One supply conductor of our meter socket has to cross over the other pole to reach its own. It carries 320 A.

Positions are from its supply stud's axis and from the back wall. The stud is M10 with an 11 mm ribbed neck, fixed in the conductor, whose back there is 47 mm forward. A lug on the stud bears against the conductor's edge with a rib 19.5 mm below the axis. The left end is held in a blind pocket, 38.6 mm high and 47 to 53 forward, with its mouth 19 mm left and its bottom 27.5 left.

The destination is an M10 stud 169 mm to the right, on a pad 35 forward. In between, 67 mm to the right, stands the other pole's stud, with its tip 61 forward and a thin insulating sheet over it. A live pin head also lies 76 mm right, 70 forward, with its top 32.2 mm below the axis. 15,000 a year.

The other pole's stud blocks the straight way, so the bar arches over it. I use 38 x 5 mm copper, stamped, bent and tinned: 1.7 A/mm² in the full section, and an edge 19 mm below the axis for the lug's rib.

From the supply stud it rises to a level crest with its back 68 mm forward. That clears the other stud's tip by 7 mm, with room for the sheet. It then drops to the pad at about 52 degrees.

The crest is level with the live pin head, and a straight lower edge would pass 13 mm from it. I cut the edge back 7 mm there and at the top of the slope, which makes the gap about 19 mm. The remaining 31 x 5 mm runs at 2.1 A/mm².

The left end goes 8 mm into the pocket and stops 0.5 mm short of the bottom. The supply stud is pressed into a 10.9 mm hole. The far hole is 12 mm, to take up errors.

The model, in CadQuery:

```python
"""Crossover bus. Arches over the left pole's stud to the right pole; its lower edge is relieved beside the live pin head.

x runs to the right from a line 54.5 mm right of the supply stud's axis, y up from that axis, z forward from the back wall.
"""

import cadquery as cq

METER_X = 63.5
BLOCK_H = 31
TERMINAL_T, TERMINAL_STUD = 4, (51, 85.5)
DECK = BLOCK_H + TERMINAL_T
BAR_T = 5
BUS_W = 38
STUD_HOLE = 12
LINE_STUDS = [(-138.5, 22), (-54.5, 47)]  # x, and the height of the bus's back
POLE_X = (METER_X - TERMINAL_STUD[0], METER_X + TERMINAL_STUD[0])
STUD_NECK = (11, 3.5)
STUD_SEAT = STUD_NECK[0] - 0.1  # the neck's ribs bite in, so the stud neither turns nor backs out; drawn at their mean diameter
BARRIER_X = -82


def strip(points, thickness, width, radius=None):
    """Bent sheet along a centre line in x-z, with this inside radius."""
    line, radius = [cq.Vector(*p) for p in points], radius or thickness
    normals = [cq.Vector(a.y - b.y, b.x - a.x).normalized() for a, b in zip(line, line[1:])]
    mitres = [(a + b) * (thickness / 2 / (1 + a.dot(b))) for a, b in zip(normals[:1] + normals, normals + normals[-1:])]
    left, right = ([p + m * side for p, m in zip(line, mitres)] for side in (1, -1))
    sheet = cq.Workplane("XZ").polyline(right + left[::-1]).close().extrude(width / 2, both=True)
    for i in range(1, len(line) - 1):
        inner, outer = (left, right) if normals[i - 1].cross(normals[i]).z > 0 else (right, left)
        for corner, r in ((inner[i], radius), (outer[i], radius + thickness)):
            sheet = sheet.edges(cq.selectors.NearestToPointSelector((corner.x, 0, corner.y))).fillet(r)
    return sheet


x, z = LINE_STUDS[1]
start, crest, end, edge = z + BAR_T / 2, 70.5, DECK + BAR_T / 2, -BUS_W / 2
path = [(BARRIER_X + 0.5, start), (-21, start), (-3, crest), (38, crest), (64, end), (POLE_X[1] + 19, end)]
fall = cq.Vector(path[4][0] - path[3][0], 0, end - crest)
slope = cq.Plane(origin=(path[3][0], 0, crest), xDir=fall, normal=fall.cross(cq.Vector(0, 1, 0)))

crest_relief = (
    cq.Workplane("XY", origin=(0, 0, 60))
    .polyline([(-5, edge - 3), (17, edge + 7), (42, edge + 7), (42, edge - 3)])
    .close()
    .extrude(20)
)
slope_relief = (
    cq.Workplane(slope)
    .polyline([(3, edge), (26, edge), (14, edge + 7), (3, edge + 7)])
    .close()
    .extrude(BAR_T, both=True)
)
stud_seat = cq.Workplane("XY").center(x, 0).circle(STUD_SEAT / 2).extrude(80)
pole_hole = cq.Workplane("XY").center(POLE_X[1], 0).circle(STUD_HOLE / 2).extrude(80)

result = (
    strip(path, BAR_T, BUS_W)
    .cut(crest_relief)
    .cut(slope_relief)
    .cut(stud_seat)
    .cut(pole_hole)
)
```
